A sheet-metal hood shields the upright servo motor on a travelling carriage, and its upper end needs closing. The rim is level. Measured from the outer face of its front, the side walls run back 246 mm to a back sheet 2 mm thick. The hood is 302 wide outside, and its two front corners are bent to an outer radius of 4.5. All walls are 2 mm steel, and cooling air enters through slots in the front. The motor ends 107 below the rim. Nothing is mounted on the closure, which must keep falling dirt off the motor and have no edge that catches a sleeve; 30 are made a year.

A flat sheet laid on the rim and welded is the plainest closure. The motor ends far below, so no dome is needed, and the slots in the front already let air in, so the top stays whole.

I use the same 2 mm DC01 as the walls, so that both sides of the weld heat alike. The outline is 302 x 247, flush with the hood at the front and sides. At the back it stops halfway across the 2 mm sheet, which leaves a 1 mm ledge for the weld.

The front corners are rounded to 4.5. That follows the bends of the hood, so no tip stands out. At the back the hood is square, and so is the top. With rear corners of 4.5 too, the two upper tips of the back sheet would stand 2.6 beyond them, where they can catch a sleeve. Square corners leave only the 1 mm ledge, which the weld fills. The welded corners are then ground to a radius of 2 before the hood is coated, so the program draws them square. The laser cuts the blank, its edges are brushed, and the hood is powder-coated after welding.

CAD program (CadQuery, mm):

```python
"""Hood top. Its underside, z = 0, lies on the rim; the outer face of the hood's front is at x = 194, and the back lies toward +x."""

import cadquery as cq

EDGE_BREAK = 0.3  # on cut edges that a hand meets


def brush(blank):
    """Breaks the cut edges of a blank that is too large or too heavy for the tumbler."""
    return blank.faces("|Z").edges().chamfer(EDGE_BREAK)


HOOD_X = (195, 440)
HOOD_W = 300

front, back, half = HOOD_X[0] - 1, HOOD_X[1] + 1, HOOD_W / 2 + 1
# square at the back, like the hood; these corners are ground round after welding
top = (
    cq.Workplane("XY", origin=(front, 0, 0))
    .box(back - front, 2 * half, 2, centered=(False, True, False))
    .edges("|Z and <X")
    .fillet(4.5)
)

result = brush(top)
```
